The first link of a robot's thumb swings on one servo in the palm and carries the next servo, which bends the thumb; one shape must fit both hands, 200 a year, indoors. Let Z be the swing axis and X point away from the palm: the palm's servo fills Z ±5.5 and a 7 mm radius round the axis, and drives a metal cheek above it with a 5 mm square shaft that comes out below, and whose tail, from Z 4.6 up, has two screws at X 11.1, Y ±3.8. The second servo's axis runs along Y at X 22, Z −12, its body being 11 mm wide, 12 thick and 24 long upward, with an M1.6 screw 14 mm from the axis; a 3 mm flat cable goes from one servo to the other, the palm leaves room from Z −18 to 15, and the peak torque is 1.2 N·m.

The link is a small block round the second servo, with a fork that reaches back round the first. Pocket, fork and a cable way inside cross one another, so it is sintered from PA12 and painted.

The block is 22 by 16.6 mm and stands from Z −3.5 to 14. That leaves 2.65 mm of wall on each flank of the servo and 2 mm over its end, beside the cable's channel. The servo's screw goes in from the outer side.

Nylon alone would round out under a square shaft. So the metal cheek's tail lies in a step on the block and is glued and screwed there: 1.2 N·m at 11.7 mm is about 100 N over the two screws. The nylon cheek below holds the shaft's end, bonded in a 5.3 mm square hole.

A chamber behind the fork gives the flat cable room to flex, and a channel leads it up the servo's flank. The shape is the same on both sides of Y 0, so it fits either hand.

CAD program (CadQuery, mm):

```python
"""Thumb root."""

import math
import cadquery as cq

CLEARANCE = {1.6: 1.8, 2: 2.4, 2.5: 2.9, 3: 3.4, 4: 4.5, 5: 5.5, 6: 6.6, 8: 9}
HEAD = {1.6: 3, 2: 3.8, 2.5: 4.5, 3: 5.5, 4: 7, 5: 8.5, 6: 10, 8: 13}
FAR = 600  # beyond any piece


def polar(radius, angle):
    return radius * math.cos(math.radians(angle)), radius * math.sin(math.radians(angle))


def block(x0, x1, y0, y1, z0, z1):
    return cq.Workplane("XY", origin=(x0, y0, z0)).box(x1 - x0, y1 - y0, z1 - z0, centered=False)


BOND = 0.15  # for epoxy, round what is set in a sintered piece
SERVO, SERVO_NOSE = (11, 12, 24), 7  # width along its axis, thickness, reach behind its axis; radius round its last gear
SERVO_SCREW, SERVO_SCREW_AT, SERVO_GRIP = (1.6, 4), 14, 1.3
SQUARE_SHAFT = 5
FINGER_SCREW, FINGER_PILOT = (2.2, 6.5), 1.6
CHEEK_TAIL, TAIL_SCREWS = (4.6, 6.2, 8), (3.8, -11.1, 2.7)  # the drive cheek's tail: its underside, the screws' seat and its face; their place, and the metal round it
FLEX_X, FLEX_ROOM, FLEX_LOOP = -3.3, 2.3, 4.6  # the 3 mm flex from servo to servo: its plane, and the half width of the loop's chamber and its half length less 1
FINGER_ROUND, FORK_GAP = 7.5, 11.6
ROOT_GAP = FINGER_ROUND + 1  # from a joint's axis to the links on either side
THUMB_ROOT = (22, -12)  # from the origin, on the swing axis, to the thumb's first bending axis: out and down


def cheek(z0, z1):
    """The link's own cheek, in which the square shaft's end is bonded."""
    root, half = ROOT_GAP + 2, 6
    touch = math.degrees(math.atan2(half, root) + math.acos(FINGER_ROUND / math.hypot(root, half)))
    return (
        cq.Workplane("XY", origin=(0, 0, z0))
        .moveTo(root, -half)
        .lineTo(root, half)
        .lineTo(*polar(FINGER_ROUND, touch))
        .threePointArc((-FINGER_ROUND, 0), polar(FINGER_ROUND, -touch))
        .close()
        .moveTo(0, 0)
        .rect(SQUARE_SHAFT + 2 * BOND, SQUARE_SHAFT + 2 * BOND)
        .extrude(z1 - z0)
    )


out, down = THUMB_ROOT
tail, flank = down + SERVO[2], out - SERVO[1] / 2
under, seat, outside = CHEEK_TAIL
screw_y, screw_z, round_it = TAIL_SCREWS

part = (
    block(ROOT_GAP, out + 8.5, -8.3, 8.3, down + ROOT_GAP, tail + 2).edges("|Z").fillet(3)
    .union(block(ROOT_GAP, out - FINGER_ROUND - 0.5, -7, 7, -outside, 0).edges("|Z").fillet(1))
    .union(cheek(-outside, -FORK_GAP / 2))
)

# the step that takes the drive cheek, and the pilot holes for its screws
part = part.cut(block(0, round_it + 0.2 - screw_z, -FAR, FAR, under, FAR))
part = part.cut(
    cq.Workplane("XY", origin=(0, 0, seat))
    .pushPoints([(-screw_z, screw_y), (-screw_z, -screw_y)])
    .circle(FINGER_PILOT / 2)
    .extrude(-(FINGER_SCREW[1] + 1))
)

# the seat of the servo and the hole for its screw
wide, thick, reach = SERVO
wall = out + thick / 2 + BOND
part = part.cut(block(out - thick / 2 - BOND, wall, -wide / 2 - BOND, wide / 2 + BOND, down, down + reach))
screw = cq.Workplane("YZ", origin=(wall, 0, down + SERVO_SCREW_AT))
part = part.cut(screw.circle(CLEARANCE[SERVO_SCREW[0]] / 2).extrude(SERVO_GRIP))
part = part.cut(
    screw.workplane(offset=SERVO_GRIP).circle((HEAD[SERVO_SCREW[0]] + 0.6) / 2).extrude(40 - SERVO_GRIP)
)

# from the link's root to the next servo; the flex lies in it in an S, which opens and closes with the joint
part = part.cut(
    block(SERVO_NOSE, flank, -FLEX_LOOP - 1, FLEX_LOOP + 1, FLEX_X - FLEX_ROOM, FLEX_X + FLEX_ROOM)
)

# the flex goes on up the servo's flank
part = part.cut(block(flank - 2.5, flank, -FLEX_ROOM, FLEX_ROOM, FLEX_X, FAR))
part = part.cut(block(flank, out + 2, -FLEX_ROOM, FLEX_ROOM, tail, FAR))

result = part
```
